A satellite antenna on a floating marker needs a conducting plane under it, and the same piece must be what the antenna is fixed to. Quantity: 50 a year.

The antenna is 82 × 60 × 22.5 mm with a magnet in its base. The magnet should find and hold it while it is being placed; two strips of foam tape, 12 × 50 mm, centred at x = ±20, then keep it there. They must withstand a skier's knock of about 155 N. Underneath is a flat plastic lid, 80 × 60 mm, to which your piece is bonded. The lid's countersunk screws, with heads 6.7 mm across, sit at (±35, ±25) from the centre and have to come out without disturbing the bond.

Foam surrounds all this, leaving a circle of 105 mm. The antenna's 2.8 mm lead rises on the +x side and wants free room from 46 mm off centre outward. Spray and sun all season.

It must conduct, attract a magnet and resist lake water. Ordinary 304 or 316 stainless hardly attracts a magnet, so I use ferritic 430. The part is flat: laser-cut from 0.91 mm sheet and tumbled, so that no burr cuts foam, fingers or coax.

A 100 mm disc uses nearly all the room and leaves 2.5 mm to the foam. It projects well past the antenna's long sides, and bonding it to the lid keeps the thin sheet flat.

Four 7.2 mm holes sit over the lid's screws. With the antenna off, a key reaches them and the disc stays on its lid. The holes start 31.4 mm from the centreline and the tape ends at 26 mm, so each strip keeps its full area: 1,200 mm² in all, or 0.13 MPa at 155 N.

On the +x edge a round-ended notch, 6 mm wide, reaches in to 44 mm. The coax can rise there without rubbing on the rim, and the notch stays 3 mm clear of the antenna.

The part in CadQuery (millimetres):

```python
"""Ground plane."""

import cadquery as cq

LID_SCREWS = [(x, y) for x in (-35, 35) for y in (-25, 25)]
PLANE_D, PLANE_T, PLANE_HOLE, PLANE_NOTCH_W, PLANE_NOTCH_X = 100, 0.91, 7.2, 6, 47

plane = (
    cq.Workplane("XY")
    .circle(PLANE_D / 2)
    .extrude(PLANE_T)
    .faces(">Z")
    .workplane(origin=(0, 0, PLANE_T))
    .pushPoints([(PLANE_NOTCH_X + PLANE_NOTCH_W / 2, 0)])
    .slot2D(2 * PLANE_NOTCH_W, PLANE_NOTCH_W)  # for the coax
    .cutThruAll()
    .pushPoints(LID_SCREWS)
    .circle(PLANE_HOLE / 2)  # over the lid's screws
    .cutThruAll()
)

result = plane
```
